- Returns the mode wheel of a hand pipette to the middle from 25° either way.
- Two posts stand behind the wheel's axis, one outside the other: the turning one between radii 9.3 and 10.7 mm, the fixed one between 11.1 and 12.5 mm. Both have flanks that lean 15° outward from the centre line on either side, 0.8 mm off lines through the axis. At rest the flanks line up.
- At rest the wheel must have no play.
- Torque: 30 to 40 N·mm as the wheel leaves the middle, at most 60 N·mm at 25°.
- Room: round a fixed boss 14.8 mm across, inside the turning post, 2.77 mm high. Rearward there is room to radius 14 mm.
- Spilt 70 % ethanol may reach it.
- Yearly need: 20,000.

One torsion spring can centre in both directions if its legs cross and pinch both posts. Whichever way the wheel turns, the moving post takes one leg along and the fixed post holds the other.

The coil has 0.8 mm wire, a mean diameter of 16.4 mm and 750° of wrap, or 2.08 turns. At a pitch of 0.85 mm it is 2.57 mm high and fits the 2.77 mm room. The legs turn outward on a 1.2 mm radius and run on straight for 3.3 mm, far enough to cover both posts.

It is coiled 55° short of its fitted wrap, and this preload removes the play. The rate is 190,000 × 0.8⁴ / (64 × 16.4 × 2.08) = 36 N·mm per radian, which gives about 34 N·mm in the middle and 50 N·mm at 25°. Bending stress is then 32 × 50 / (π × 0.8³), about 1,000 MPa, which calls for spring-hard wire. Stainless 301 also resists the spills.

Wound tighter by 25°, the coil still measures 15.1 mm inside and clears the boss.

CAD program (FreeCAD, mm):

```python
"""Centring spring."""

import FreeCAD as App
import Part
from FreeCAD import Vector

CENTRING_WIRE = 0.8
CENTRING_R = 8.2
CENTRING_PITCH = 0.85
CENTRING_Z = 206.7
LEG_ANGLE = 15
LEG_BEND = 1.2
LEG_L = 3.3
CENTRING_WRAP = 2 * 360 + 2 * LEG_ANGLE
CENTRING_RISE = CENTRING_PITCH * CENTRING_WRAP / 360


def leg_point(side, out):
    """A point on the centring spring's lower (+1) or upper (-1) leg, so far beyond its bend."""
    z = CENTRING_Z if side > 0 else CENTRING_Z + CENTRING_RISE
    turn = App.Rotation(Vector(0, 0, 1), -side * LEG_ANGLE)
    return turn.multVec(Vector(side * LEG_BEND, CENTRING_R + LEG_BEND + out, z))


def tangent_arc(start, end, tangent):
    """An arc from start to end that leaves start along the unit vector tangent."""
    chord = end - start
    along = chord * (1 / chord.Length)
    middle = start + (tangent + along) * (chord.Length / 2 / (1 + tangent.dot(along)))
    return Part.Arc(start, middle, end).toShape()


helix = Part.makeHelix(CENTRING_PITCH, CENTRING_RISE, CENTRING_R)
helix = helix.translated(Vector(0, 0, CENTRING_Z)).rotated(Vector(0, 0, 0), Vector(0, 0, 1), 90 - LEG_ANGLE)
coil = helix.Edges[0]

edges = [coil]
for side, vertex, parameter in (
    (1, coil.firstVertex(), coil.FirstParameter),
    (-1, coil.lastVertex(), coil.LastParameter),
):
    edges.append(tangent_arc(vertex.Point, leg_point(side, 0), coil.tangentAt(parameter) * -side))
    edges.append(Part.LineSegment(leg_point(side, 0), leg_point(side, LEG_L)).toShape())
path = Part.Wire(edges)

tip = leg_point(1, LEG_L)
section = Part.Wire([Part.Circle(tip, leg_point(1, 0) - tip, CENTRING_WIRE / 2).toShape()])
spring = path.makePipeShell([section], True, False)

result = spring
Part.show(result)
```
